A 3 inch loudspeaker sits behind a grille in the robot's front shell and needs a mounting that seals it to the shell, with no screws visible from outside. The shell is 3 mm thick. Its inside is bowed sideways with a radius of about 447 mm and nearly straight upward. The grille is 67 mm wide and 78 high; its centre is the datum for everything here. The speaker has a 78 mm square frame, a 72 mm opening and four holes on a 63 mm square, and weighs 190 g. It is fixed from behind with 3.5 × 16 tapping screws, which first pass 5.5 mm of flanges. A 2 mm foam gasket under the frame should be squeezed to 1.4 mm. Eighty a year.

One side has to follow a curved shell and the other has to be flat for the speaker, so I print the piece in PA12 and bond it in, with 0.2 mm for the adhesive.

It is 96 mm square with 14 mm corners. Its flat back lies 18 mm behind the shell's outside, which leaves 14.8 mm of depth in the middle and about 12 at the side edges, where the shell curves away. The screws need that: they go 10.5 mm in, and their 2.7 mm holes end some 3.7 mm before the shell.

Around each hole a 7.5 mm boss stands 1.4 mm proud. The frame clamps on the bosses, so they set the gasket's squeeze however hard the screws are driven.

The 72 mm opening flares to 86 mm at the shell. The grille's four outermost dots stay partly covered.

CAD program (CadQuery, mm):

```python
"""Speaker baffle.

It stands in the robot's own frame: Z is up and the robot faces -Y. The grille's centre, on the shell's outside, lies at about (0, -194, 486).
The shell leans back about 9.5 degrees there, and the baffle with it.
"""

import math
import cadquery as cq
from cadquery import Edge, Vector

WALL = 3  # the front shell
GLUE = 0.2
BODY_ROWS = [(250, -227, 204, 24, 228, 6, 60, 237), (400, -208, 201, 22, 219, 7, 60, 200), (550, -183, 197, 21, 212, 8, 60, 178), (720, -149, 193, 19, 207, 9, 60, 167),
             (880, -115, 189, 17, 201, 9, 58, 163), (1050, -71, 183, 16, 195, 7, 50, 166), (1180, -38, 181, 14, 190, 5, 43, 171), (1272, -13, 180, 14, 188, 4, 40, 173)]
FRONT_BOW, BACK_BOW, WIDEST_Y = 450, 420, 30
GRILLE_Z = 486
PILOT = 2.7
SQUEEZED = 0.7  # what is left of a foam's thickness
SPEAKER_PITCH = 63
SPEAKER_CUT = 72
BAFFLE = 96
BAFFLE_T = 18
GASKET_T = 2
GASKET_GAP, GASKET_STOP = SQUEEZED * GASKET_T, 7.5


def both_ways(points):
    """A half outline (x, y) and its mirror image, as one closed run."""
    return [*points, *((-x, y) for x, y in points[::-1] if x)]


def shifted(points, by):
    """An open run of points moved to its left by a distance, with mitred corners."""
    left = [Vector(-(b - a).y, (b - a).x).normalized() for a, b in zip(points, points[1:])]
    moves = [left[0], *((a + b) * (1 / (1 + a.dot(b))) for a, b in zip(left, left[1:])), left[-1]]
    return [((q + m * by).x, (q + m * by).y) for q, m in zip(points, moves)]


def body_wire(row, inset):
    """Bowed front, corner facets, tapering sides, round rear corners, bowed back."""
    z, front, corner, facet, wide, taper, radius, back = row
    turn, taper = math.asin(corner / FRONT_BOW), math.radians(taper)
    p1 = Vector(corner, front + FRONT_BOW * (1 - math.cos(turn)))
    p2 = p1 + Vector(facet * math.cos(math.radians(60)), facet * math.sin(math.radians(60)))
    p3 = Vector(wide, max(WIDEST_Y, p2.y + 8))
    along, out, middle = Vector(-math.sin(taper), math.cos(taper)), Vector(math.cos(taper), math.sin(taper)), Vector(0, back - BACK_BOW)
    start = p3 - out * radius - middle
    centre = middle + start + along * (math.sqrt(start.dot(along) ** 2 - start.Length ** 2 + (BACK_BOW - radius) ** 2) - start.dot(along))
    rear = (centre - middle).normalized()
    run = [p1 - Vector(math.cos(turn), math.sin(turn)), p1, p2, p3, p3 + along]
    round_corner = [centre + v.normalized() * (radius - inset) for v in (out, out + rear, rear)]
    half = [(0, front + inset), *shifted(run, inset)[1:4], *((v.x, v.y) for v in round_corner), (0, back - inset)]
    p = [Vector(x, y, z) for x, y in both_ways(half)]
    arc, line = Edge.makeThreePointArc, Edge.makeLine
    return cq.Wire.assembleEdges([arc(p[13], p[0], p[1]), *(line(p[k], p[k + 1]) for k in (1, 2, 3)), arc(*p[4:7]), arc(*p[6:9]), arc(*p[8:11]),
                                  *(line(p[k], p[k + 1]) for k in (10, 11, 12))])


def body_skin(inset):
    return cq.Solid.makeLoft([body_wire(row, inset) for row in BODY_ROWS])


def seat(skin, start, way):
    """Where a ray from outside meets the skin; Z is the outward normal there."""
    start, way = Vector(*start), Vector(*way)
    ray = Edge.makeLine(start, start + way * 400)
    point = min((v.Center() for v in ray.intersect(skin).Vertices()), key=lambda hit: (hit - start).Length)
    normal = skin.facesIntersectedByLine(start.toTuple(), way.toTuple())[0].normalAt(point)
    normal = normal if normal.dot(way) < 0 else normal * -1
    return cq.Plane(origin=point, xDir=Vector(0, 0, 1).cross(normal), normal=normal)


grille = seat(body_skin(0), (0, -400, GRILLE_Z), (0, 1, 0))
SPEAKER_AT = cq.Workplane(grille).workplane(offset=-BAFFLE_T).plane  # on the baffle's back

speaker_opening = (
    cq.Workplane("XZ")
    .polyline([(0, -1), (SPEAKER_CUT / 2, -1), (SPEAKER_CUT / 2, 10), (43, 12), (43, 30), (0, 30)])
    .close()
    .revolve(360, (0, 0, 0), (0, 1, 0))
    .val()
    .moved(SPEAKER_AT.location)
)
# the screws clamp on these
stops = (
    cq.Workplane(SPEAKER_AT)
    .workplane(offset=-GASKET_GAP)
    .rarray(SPEAKER_PITCH, SPEAKER_PITCH, 2, 2)
    .circle(GASKET_STOP / 2)
    .extrude(GASKET_GAP + 1)
)
pilots = (
    cq.Workplane(SPEAKER_AT)
    .workplane(offset=-2)
    .rarray(SPEAKER_PITCH, SPEAKER_PITCH, 2, 2)
    .circle(PILOT / 2)
    .extrude(2 + 10)
)

baffle = (
    cq.Workplane(SPEAKER_AT)
    .placeSketch(cq.Sketch().rect(BAFFLE, BAFFLE).vertices().fillet(14))
    .extrude(30)
    .intersect(cq.Workplane(obj=body_skin(WALL + GLUE)))
    .cut(cq.Workplane(obj=speaker_opening))
    .union(stops)
    .cut(pilots)
)

result = baffle
```
